This circuit board is the frame of a small two-wheeled classroom robot. Positions in mm from its middle, x left, y rearward; 150 a year.
- Drives below: M2 at (±37.5, 25.5), (±37.5, 44.5)
- Caster below: M3 at (±19, −46)
- Sensor bar below: M2 at (±20, −20.5)
- Add-on decks: M3 at (±44, ±44)
- Cell holder: 0.9×0.3 lugs at (−45.3, 21.45), (−45.3, −33.05)
- Toggles at (12.9, 34.3), (20.5, 35.8): three 0.75×0.5 lugs, 2.54 apart in y
- Push switch at (−0.6, −27.2): six 0.6×0.3 leads, two columns 4.5 apart, 2 apart in y
- Terminal at (0, 45.2): four 1 mm pins, 5 apart in x
- 0.45 square leads: trimmer (−22.8, 11.6), three, 2.54 in y; capacitor (27.8, 27.3), two, 2.5 in x; socket (18, 11), four, 2 in x
- Load: 30 N up at caster, board gripped along y = 35

The load decides the thickness. Over the 81 mm from caster to axle, 30 N bends a plain FR4 board 100 mm wide by about 4 mm if it is 2 mm thick, and by nearly 8 mm at 1.6 mm. I take 2 mm; away from the holes the stress is only some 36 MPa.

The outline follows from the deck holes. Six millimetres beyond them on every side gives 100 × 100 mm and leaves 4.4 mm of board outside each 3.2 mm hole. The corners have a 6 mm radius, concentric with those holes. The caster's holes still keep 2.4 mm to the front edge.

The board is etched, drilled and routed, so all holes are plain round ones. M2 screws get 2.2 mm and M3 screws 3.2 mm. Each lead hole clears the diagonal of its lead: 1.1 mm for the holder's and toggles' lugs, 0.9 mm for the push switch, 0.8 mm for trimmer and capacitor, 0.75 mm for the socket. The terminal's round pins get 1.3 mm.

The part in CadQuery (millimetres):

```python
"""Main board."""

import cadquery as cq

BOARD = 100
BOARD_T = 2  # it is the frame, and bears a screwdriver on the terminal
BOARD_CORNER = 6
CORNER_HOLES = 88  # square of the four free M3 holes for add-on decks
M2_HOLE, M3_HOLE = 2.2, 3.2
PITCH = 2.54  # lugs of the toggles, leads of the trimmer
AXLE_Y = 35
BRACKET_SCREW_X, BRACKET_SCREWS = 37.5, 19
CASTER_Y = -46
CASTER_SCREWS = 38
MOUNT_POST_X = 20
MOUNT_POST_Y = -20.5
PH_PITCH, PH_WAYS = 2, 4
PH_HOLE = 0.75
SENSOR_SOCKET_AT = (18, 11)  # under the main board
HOLDER_AT = (-45.3, -5.8)
HOLDER_L = 57
HOLDER_END = 1.1
CONTACT_T = 0.3
HOLDER_PINS = HOLDER_L - 2 * HOLDER_END - CONTACT_T
LEAD_HOLE = 1.1
POWER_SWITCH_AT, MOTOR_SWITCH_AT = (12.9, 34.3), (20.5, 35.8)
LAMP_SWITCH_AT = (-0.6, -27.2)
LATCH_PINS = (4.5, 2)
LATCH_HOLE = 0.9
TERMINAL_AT = (0, 45.2)
TERMINAL_PITCH, TERMINAL_POLES = 5, 4
TERMINAL_HOLE = 1.3
TRIMMER_AT = (-22.8, 11.6)
CAPACITOR_AT = (27.8, 27.3)
CAPACITOR_PINS = 2.5
SMALL_HOLE = 0.8
SIDES = (1, -1)  # left, right


def row(count, pitch):
    return [(k - (count - 1) / 2) * pitch for k in range(count)]


def moved(at, points):
    return [(at[0] + x, at[1] + y) for x, y in points]


CORNER_SPOTS = [(x, y) for x in row(2, CORNER_HOLES) for y in row(2, CORNER_HOLES)]
BRACKET_SPOTS = [(side * BRACKET_SCREW_X, AXLE_Y + y) for side in SIDES for y in row(2, BRACKET_SCREWS)]
CASTER_SPOTS = [(x, CASTER_Y) for x in row(2, CASTER_SCREWS)]
MOUNT_SPOTS = [(x, MOUNT_POST_Y) for x in row(2, 2 * MOUNT_POST_X)]
HOLDER_LEADS = [(0, y) for y in row(2, HOLDER_PINS)]
THREE_LEADS = [(0, y) for y in row(3, PITCH)]
LATCH_LEADS = [(x, y) for x in row(2, LATCH_PINS[0]) for y in row(3, LATCH_PINS[1])]
TERMINAL_LEADS = [(x, 0) for x in row(TERMINAL_POLES, TERMINAL_PITCH)]
CAPACITOR_LEADS = [(x, 0) for x in row(2, CAPACITOR_PINS)]
PH_LEADS = [(x, 0) for x in row(PH_WAYS, PH_PITCH)]

holes = {
    M3_HOLE: CORNER_SPOTS + CASTER_SPOTS,
    M2_HOLE: BRACKET_SPOTS + MOUNT_SPOTS,
    LEAD_HOLE: moved(HOLDER_AT, HOLDER_LEADS) + moved(POWER_SWITCH_AT, THREE_LEADS) + moved(MOTOR_SWITCH_AT, THREE_LEADS),
    LATCH_HOLE: moved(LAMP_SWITCH_AT, LATCH_LEADS),
    SMALL_HOLE: moved(TRIMMER_AT, THREE_LEADS) + moved(CAPACITOR_AT, CAPACITOR_LEADS),
    TERMINAL_HOLE: moved(TERMINAL_AT, TERMINAL_LEADS),
    PH_HOLE: moved(SENSOR_SOCKET_AT, PH_LEADS),
}
board = (
    cq.Workplane("XY")
    .box(BOARD, BOARD, BOARD_T, centered=(True, True, False))
    .edges("|Z")
    .fillet(BOARD_CORNER)
)
for diameter, spots in holes.items():
    board = board.faces(">Z").workplane(origin=(0, 0, BOARD_T)).pushPoints(spots).hole(diameter)

result = board
```
